A 3.8 mm rod serves as the crank pin of a walking toy. It must also work as an ordinary strut between two hubs 53.03 mm apart, whose socket floors are 6.25 mm from the hubs. In those sockets, ribs of 0.8 mm radius lock it 1.94 mm from the floor, with their crests 1.38 mm from the axis.

As a crank pin, a 3.8 mm thick fork with the same ribs snaps across it, centred 6 mm from one end. The fork must not slide towards that end. Two leg pieces with 4.05 mm holes turn on the rod, 12.8 and 20.7 mm beyond the fork. A held leg loads it with up to 8 N across the rod at the further one. 100,000 a year.

The strut's job sets the length: 53.03 − 2 × 6.25 = 40.5 mm, with 0.04 mm free at each end. Each end has a flange and a waist 2.86 mm across, on which the socket's ribs grip by 0.05 mm a side.

For the fork, the shank has four flutes that leave half-round ribs 1.7 mm wide. The fork's own ribs drop between them, and the rounded crowns let it snap over. The flutes start 4.0 mm from the end and the fork's edge lies at 4.1 mm, so the round end stops it. The crowns keep the full 3.8 mm, and the legs turn on them with 0.25 mm of play.

Bending is worst at the fork: 8 × 20.7 = 166 N mm. Over about 3.6 mm³ for the fluted section that is 46 MPa, below acetal's yield of about 65. The mould parts along the rod, where waists and flutes draw freely.

The part in build123d (millimetres):

```python
"""Grey rod."""

import functools
import math
from typing import NamedTuple
from build123d import *

class Family(NamedTuple):
    """One of the two sizes of rod and socket."""
    rod: float         # rod diameter
    web: float         # width of the four ribs of a shank; a socket's locking ribs bear in the flutes between them
    plain: float       # round length at a rod's end, before the flutes
    thick: float       # connector thickness
    floor: float       # hub centre to the floor of a socket
    depth: float       # socket depth
    half: float        # socket axis to the outside of its arms
    throat: float      # gap between the lips of the arms
    lock_r: float      # radius of the two locking ribs
    lock_off: float    # socket axis to the centre of a locking rib
    bore: float        # hub hole
    wall: float        # spokes and walls
    tip_r: float       # rounding of arm tips and cells


SMALL = Family(rod=3.8, web=1.7, plain=4.0, thick=3.8, floor=6.25, depth=5.25, half=2.9, throat=3.32, lock_r=0.8, lock_off=2.18, bore=4.05, wall=0.85, tip_r=0.35)
CROWNED = SMALL.rod + 0.06  # a small shank's ribs are half-round and run out into its skin: it snaps in crosswise with 15 to 35 N
SEAT_PLAY = 0.04            # round a rod's flange
RIB_GRIP = 0.05
GRID = 37.5                 # hub to hub; each other step is the side or the diagonal of its square
LONG = GRID * math.sqrt(2)


def lock_at(f):
    """Socket floor to the locking ribs: here lies a rod's neck, or the centre of a crosswise rod."""
    return f.rod / 2 + SEAT_PLAY


def rib_foot(f):
    """Half the length of a locking rib, where it meets its arm."""
    return math.sqrt(f.lock_r ** 2 - (f.lock_off - lock_at(f)) ** 2)


@functools.cache
def rod_end(f, length):
    """Flange, neck and round grip along +X, the socket's floor at the origin."""
    r, lock, neck = f.rod / 2, lock_at(f), f.lock_off - f.lock_r + RIB_GRIP
    foot, edge = rib_foot(f), f.tip_r / 2
    with BuildPart() as end:
        with BuildSketch():
            with BuildLine():
                Polyline((lock - foot, r), (SEAT_PLAY + edge, r), (SEAT_PLAY, r - edge), (SEAT_PLAY, 0), (length, 0), (length, r), (lock + foot, r))
                ThreePointArc((lock + foot, r), (lock, neck), (lock - foot, r))
            make_face()
        revolve(axis=Axis.X)
    return end.part


def flutes(f, start, end):
    """The flutes that leave a shank its four ribs."""
    with BuildPart() as cut:
        with BuildSketch(Plane.YZ.offset(start)):
            Rectangle(f.rod + f.web, f.rod + f.web)
            for a in (0, 90):
                SlotOverall(CROWNED if f is SMALL else 3 * f.rod, f.web, rotation=a, mode=Mode.SUBTRACT)
        extrude(amount=end - start)
    return cut.part


f = SMALL
length = LONG - 2 * SMALL.floor
plain = None

plain = plain or f.plain
with BuildPart() as part:
    add(rod_end(f, length / 2))
    mirror(about=Plane.YZ.offset(length / 2))
    if length > 2 * f.plain + f.rod:
        add(flutes(f, plain, length - plain), mode=Mode.SUBTRACT)

result = part.part
```
